- Job: store at least ten 40 mm balls (2.7 g each) on top of a ball launcher and roll them by gravity into its inlet.
- Datum: axis and shoulder of the body's upright post. Angles run anticlockwise from above, starting at the inlet.
- Post: 43 mm shoulder, then a spigot 40 mm across and 22 mm high, narrowing to 39.4 mm. Its key at 114° is 3 mm wide, 0.6 mm proud and 18 mm high.
- Inlet: at 0°, 72 mm from the axis, its sill 30.7 mm below the shoulder.
- Obstacles: a flat deck 32 mm below the shoulder; a dome 53 mm across, 71.5 mm out at 24°, its top 23 mm above the shoulder.
- A second store of the same kind must plug on top and feed this one.
- At most 225 mm across. Lifts off by hand; indoor use.
- 10,000 a year.

Ten balls in line need 400 mm, so the track winds once round the post. At 72 mm radius a turn is 452 mm long and takes eleven. I let it climb 58 mm a turn. That is a 7° slope, and it carries the trough's underside about 1 mm over the dome.

The trough has a 23 mm radius for the 40 mm ball and a 2 mm wall. Nine slots in the floor save plastic. They are 11 mm wide, so a ball sinks only 0.1 mm as it crosses them.

The hub's socket has 0.2 mm of play round the spigot and a groove for the key. The same keyed spigot stands on top, one turn higher, so the next store lines up with this one.

The groove narrows upwards with its draft, while the post's key is 3 mm wide all the way up. A groove with 0.2 mm a side at its mouth would be only 3.02 mm wide at the key's top, where moulded parts can wedge. So I make it 3.8 mm wide at its mouth, which leaves 3.42 mm at the key's top, or 0.2 mm a side.

It is moulded in ABS in one piece, which leaves no joint in the balls' path. The mould's parting face winds up with the trough, and both ends lean back 3° where that face steps from the upper end to the lower.

CAD program (CadQuery, mm):

```python
"""Rail."""

import math
import cadquery as cq


def slope(angle):
    return math.tan(math.radians(angle))


FINE_DRAFT = 0.6  # ribs, bosses and bores
PLAY = 0.2
RAIL_R, RAIL_WALL, RAIL_PITCH, RAIL_END = 102, 2, 58, 156
TRACK_R, TROUGH_R, TROUGH_DROP = 72, 23, 5
HUB_R, SPIGOT_D, SPIGOT_HEIGHT, SPIGOT_HOLE = 22.4, 40, 22, 11
KEY_WIDTH, KEY_HEIGHT, KEY_LENGTH = 3, 0.8, 18
RAIL_END_DRAFT = 3  # both ends lean, for the step in the mould's parting face
FLOOR_SLOTS, FLOOR_SLOT_WIDTH, FLOOR_SLOT_ARC = 9, 11, 18


def lathe(*profile):
    """A solid of revolution from the corners (radius, height) of its section."""
    return cq.Workplane("XZ").polyline(profile).close().revolve(360, (0, 0, 0), (0, 1, 0))


def rail_section():
    inner, outer, lean, reach = TROUGH_R, TROUGH_R + RAIL_WALL, 0.2, RAIL_PITCH + 4
    hub_end = HUB_R - reach * slope(FINE_DRAFT)
    return (
        cq.Workplane("XZ")
        .moveTo(TRACK_R + inner, -TROUGH_DROP)
        .lineTo(TRACK_R + inner + lean, 0)
        .lineTo(RAIL_R, 0)
        .lineTo(RAIL_R, -RAIL_WALL)
        .lineTo(TRACK_R + outer + lean, -RAIL_WALL)
        .lineTo(TRACK_R + outer, -TROUGH_DROP)
        .threePointArc((TRACK_R, -TROUGH_DROP - outer), (TRACK_R - outer, -TROUGH_DROP))
        .lineTo(TRACK_R - outer - lean, -RAIL_WALL)
        .lineTo(HUB_R, -RAIL_WALL)
        .lineTo(hub_end, -reach)
        .lineTo(19, -reach)
        .lineTo(19, reach)
        .lineTo(hub_end, reach)
        .lineTo(HUB_R, 0)
        .lineTo(TRACK_R - inner - lean, 0)
        .lineTo(TRACK_R - inner, -TROUGH_DROP)
        .threePointArc((TRACK_R, -TROUGH_DROP - inner), (TRACK_R + inner, -TROUGH_DROP))
        .close()
    )


def half_turns(section):
    """The section swept up the rail's helix, as the lower and the upper half turn."""
    helix = cq.Wire.makeHelix(RAIL_PITCH, RAIL_PITCH / 2, TRACK_R, lefthand=True)
    half = section.sweep(helix, isFrenet=True)
    return half, half.rotate((0, 0, 0), (0, 0, 1), 180).translate((0, 0, RAIL_PITCH / 2))


def key_rib(spread, foot, top):
    """The rib that clocks one tier on the next; it stands at 114 degrees, like the post's key."""
    half, out = KEY_WIDTH / 2 + 2 * spread, SPIGOT_D / 2 + KEY_HEIGHT + spread  # twice, as the groove narrows upwards and the post's key doesn't
    root = SPIGOT_D / 2 - 1.5
    return (
        cq.Workplane("XY", origin=(0, 0, foot))
        .moveTo((root + out) / 2, 0)
        .rect(out - root, 2 * half)
        .extrude(top - foot, taper=FINE_DRAFT)
        .rotate((0, 0, 0), (0, 0, 1), -90 - RAIL_END)
    )


def end_relief(z):
    """The wedge by which an end of the rail leans back, from the lower end's lip to the height z."""
    return (
        cq.Workplane("YZ", origin=(80, 0, 0))
        .polyline([(0, 0), (z * slope(RAIL_END_DRAFT), z), (0, z)])
        .close()
        .extrude(60, both=True)
    )


def floor_slot():
    """A slot along the track, centred on +X."""
    inner, outer = TRACK_R - FLOOR_SLOT_WIDTH / 2, TRACK_R + FLOOR_SLOT_WIDTH / 2
    c = math.cos(math.radians(FLOOR_SLOT_ARC / 2))
    s = math.sin(math.radians(FLOOR_SLOT_ARC / 2))
    return (
        cq.Workplane("XY", origin=(0, 0, -40))
        .moveTo(outer * c, -outer * s)
        .threePointArc((outer, 0), (outer * c, outer * s))
        .threePointArc((TRACK_R * c - FLOOR_SLOT_WIDTH / 2 * s, TRACK_R * s + FLOOR_SLOT_WIDTH / 2 * c), (inner * c, inner * s))
        .threePointArc((inner, 0), (inner * c, -inner * s))
        .threePointArc((TRACK_R * c - FLOOR_SLOT_WIDTH / 2 * s, -TRACK_R * s - FLOOR_SLOT_WIDTH / 2 * c), (outer * c, -outer * s))
        .close()
        .extrude(80)
    )


def make_rail():
    spigot_r, top = SPIGOT_D / 2, RAIL_PITCH + SPIGOT_HEIGHT
    socket_r, socket_top = spigot_r + PLAY, SPIGOT_HEIGHT + 1

    below = cq.Workplane("XY").circle(HUB_R + 0.3).extrude(-80)
    above = cq.Workplane("XY", origin=(0, 0, RAIL_PITCH - 0.1)).circle(HUB_R + 0.3).extrude(140 - (RAIL_PITCH - 0.1))
    lower, upper = [half.cut(below).cut(above) for half in half_turns(rail_section())]
    rail = lower.union(upper)

    hub = cq.Workplane("XY").circle(HUB_R - 0.02).extrude(RAIL_PITCH, taper=FINE_DRAFT)
    rail = rail.cut(end_relief(2 * RAIL_PITCH).cut(hub)).cut(end_relief(-RAIL_PITCH))

    spigot = lathe((0, 0), (21, 0), (21, RAIL_PITCH - 0.1), (spigot_r, RAIL_PITCH - 0.1), (spigot_r - 0.3, top), (0, top))
    rail = rail.union(spigot.faces(">Z").edges().fillet(1))
    rail = rail.cut(
        lathe((0, 0), (socket_r + 0.5, 0), (socket_r, 0.5), (socket_r - 0.3, socket_top), (19.4, RAIL_PITCH - 5), (18, RAIL_PITCH - 2), (17.7, top - RAIL_WALL),
              (SPIGOT_HOLE / 2, top - RAIL_WALL), (SPIGOT_HOLE / 2, top), (0, top))
    )
    rail = rail.union(key_rib(0, RAIL_PITCH - 1, RAIL_PITCH + KEY_LENGTH))
    rail = rail.cut(key_rib(PLAY, 0, KEY_LENGTH + 1))

    slot = floor_slot()
    for k in range(FLOOR_SLOTS):
        rail = rail.cut(slot.rotate((0, 0, 0), (0, 0, 1), (k + 0.5) * 360 / FLOOR_SLOTS))
    return rail


result = make_rail()
```
